- The cover over the motor, battery and electronics of a winch slung under a drone.
- Datum: underside and centre of the winch's case, a bent tray of 1.5 mm sheet, 133 wide inside and 110 deep. Its side walls are 24 high; front, back and top are open.
- The tallest part inside reaches z = 43.5.
- Each side wall of the case has two 3.4 mm holes for M3 screws, at y = ±20 and z = 12. Nobody can hold a nut inside.
- An aerial's M8 nut, 13 across flats, lies on the inside of the right wall at y = 43, z = 12. It is 4 thick, and reaches z = 19.5 when a corner points up.
- Rear wall: a snap-in switch, opening 19.2 x 12.9, centred at x = -45, z = 34.5.
- Front wall: a charging socket, opening 16 x 8.5, centred at x = -16.5, z = 16.5, with M2.5 screws 25 apart.
- Dry outdoor use; 2,000 a year.

For 2,000 boxes with a few openings, sheet needs no tool: the lid is laser-cut from 1.5 mm aluminium and its four walls are bent down. The 5052 grade takes the 2 mm bend radius without cracking.

Front and back walls close the tray's open ends and stop 0.5 mm above its floor. The side walls stand inside the tray's, with 0.5 mm of play each side, so that the lid finds its place by itself. Folding holds each bend to about 0.2 mm, so a tray can come out 0.4 mm narrow and a lid 0.4 mm wide. With 0.1 mm each side, 0.2 mm in all, such a lid would jam; 0.5 mm each side gives 1 mm in all against the 0.8 that the bends can take, and makes the lid 132 wide. The screws draw the side walls out to the tray's. The side walls end at z = 20.5: an aerial's nut that is tightened with a corner up reaches z = 19.5, and walls down to z = 19 would meet it 0.5 mm before the lid is seated. At 20.5 they are 1 mm clear of the nut and still end 3.5 mm below the top of the tray's walls. Only a tab 60 mm wide in the middle runs on down to z = 5, and it carries two press nuts per side, so each screw goes in from outside.

The top's underside is at 51.5, which leaves 8 mm over the tallest part for leads. The bends stop 5 mm short of the corners, so neighbouring walls fold without tearing. All openings are cut in the flat.

CAD program (CadQuery, mm):

```python
"""Winch lid. A box, open below; its side walls stand inside the case's, and hold the press nuts.
z = 0 is the underside of its top, 51.5 above the case's underside."""

import cadquery as cq

PRESS_NUT_HOLE = 4.2
CASE_HALF = 68
CASE_D = 110
SHEET_T = 1.5
BEND_R = 2
LID_H = 51.5
LID_SCREW_Y, LID_SCREW_Z, LID_TAB_HALF, LID_SIDE_Z = 20, 12, 30, 20.5  # the sides end 1 above the aerial's nut
SWITCH_X, SWITCH_DROP, SWITCH_HOLE = -45, 17, (19.2, 12.9)  # in the rear wall
CHARGE_X, CHARGE_DROP, CHARGE_HOLE, CHARGE_SCREWS = -16.5, 35, (16, 8.5), 25  # for an XT60 panel socket


def folded(half, leg, depth, plane):
    """The top's sheet, bent down at right angles along two edges."""
    r = BEND_R + SHEET_T
    return (
        cq.Workplane(plane)
        .moveTo(-half, -leg)
        .vLineTo(-BEND_R)
        .tangentArcPoint((r, r))
        .hLineTo(half - r)
        .tangentArcPoint((r, -r))
        .vLineTo(-leg)
        .hLine(-SHEET_T)
        .vLineTo(-BEND_R)
        .tangentArcPoint((-BEND_R, BEND_R))
        .hLineTo(r - half)
        .tangentArcPoint((-BEND_R, -BEND_R))
        .vLineTo(-leg)
        .close()
        .extrude(depth / 2, both=True)
    )


LID_HALF, LID_DROP = CASE_HALF - SHEET_T - 0.5, LID_H - SHEET_T - 0.5  # 0.5 of play each side, as the bends can take 0.8 in all
LID_RELIEF = BEND_R + 2 * SHEET_T  # each bend stops so far short of the corner


def lid_wall(front):
    """Half of a wall, as (along it, down from the top's underside)."""
    if front:
        return [(LID_HALF - LID_RELIEF, BEND_R + SHEET_T), (LID_HALF, BEND_R + SHEET_T), (LID_HALF, LID_DROP - BEND_R), (LID_HALF - BEND_R, LID_DROP)]
    end, low = CASE_D / 2 - SHEET_T - 0.2, LID_H - LID_SIDE_Z
    return [(CASE_D / 2 - LID_RELIEF, BEND_R + SHEET_T), (end, BEND_R + SHEET_T), (end, low), (LID_TAB_HALF, low), (LID_TAB_HALF, LID_H - LID_SCREW_Z + 7)]


lid = cq.Workplane("XY")
for front, plane, half in ((True, "YZ", CASE_D / 2), (False, "XZ", LID_HALF)):
    wall, edge = lid_wall(front), half - SHEET_T / 2
    lid = lid.union(folded(half, wall[0][1], 2 * wall[0][0], plane))
    face = [(s, -down) for s, down in wall] + [(-s, -down) for s, down in reversed(wall)]
    for side in (1, -1):
        lid = lid.union(
            cq.Workplane("XZ" if front else "YZ")
            .workplane(offset=side * edge)
            .polyline(face)
            .close()
            .extrude(SHEET_T / 2, both=True)
        )

switch = (
    cq.Workplane("XZ", origin=(SWITCH_X, CASE_D / 2, -SWITCH_DROP))
    .rect(*SWITCH_HOLE)
    .extrude(2 * SHEET_T, both=True)
)
charge = (
    cq.Workplane("XZ", origin=(CHARGE_X, -CASE_D / 2, -CHARGE_DROP))
    .rect(*CHARGE_HOLE)
    .extrude(2 * SHEET_T, both=True)
)
charge_screws = (
    cq.Workplane("XZ", origin=(CHARGE_X, -CASE_D / 2, -CHARGE_DROP))
    .pushPoints([(side * CHARGE_SCREWS / 2, 0) for side in (1, -1)])
    .circle(2.7 / 2)
    .extrude(2 * SHEET_T, both=True)
)
press_nuts = (
    cq.Workplane("YZ")
    .pushPoints([(side * LID_SCREW_Y, LID_SCREW_Z - LID_H) for side in (1, -1)])
    .circle(PRESS_NUT_HOLE / 2)
    .extrude(CASE_HALF, both=True)
)

result = lid.cut(switch).cut(charge).cut(charge_screws).cut(press_nuts)
```
